- Two circuit boards lie one above the other in a small drone. This part stops metal on the upper one from shorting the lower one.
- Lower board: 24.4 x 16.2 mm, with no components on its top face. A notch in one short side comes in to 8.5 mm from the middle and must stay open.
- Locating holes and an aerial hole lie more than 10 mm from the middle, toward the short sides.
- Upper board: 1.6 mm higher. Two steel screw heads, 2.7 mm across and 1.15 mm high, hang from it, 6.4 mm either side of the middle. Insulated leads pass there too.
- It must stay put through knocks. 200,000 a year.

Only 0.45 mm separates the screw heads from the lower board, so the insulation has to be thin and tough. PET film of 0.1 mm, with adhesive on one side, leaves 0.35 mm free. It is die cut and stuck to the lower board's bare top face.

The outer edges of the screw heads lie 7.75 mm from the middle, and the notch begins at 8.5 mm. A width of 17 mm covers the heads and ends level with the notch, so a plain rectangle does and no cut-out has to be aligned. It also stays clear of the locating and aerial holes. The length of 15.5 mm leaves 0.35 mm of board at each long edge. Corners of 1 mm radius are less likely to lift than sharp ones.

The part in FreeCAD (millimetres):

```python
"""Insulating film."""

import FreeCAD as App
import Part
from FreeCAD import Vector

FILM_SIZE, FILM_T, FILM_CORNER = (17, 15.5), 0.1, 1
size = FILM_SIZE
thickness = FILM_T
corner = FILM_CORNER

pad = Part.makeBox(size[0], size[1], thickness, Vector(-size[0] / 2, -size[1] / 2, 0))
corner_edges = [
    e for e in pad.Edges
    if e.BoundBox.ZLength > thickness / 2
    and e.BoundBox.XLength < thickness / 2
    and e.BoundBox.YLength < thickness / 2
]
pad = pad.makeFillet(corner, corner_edges)

result = pad
Part.show(result)
```
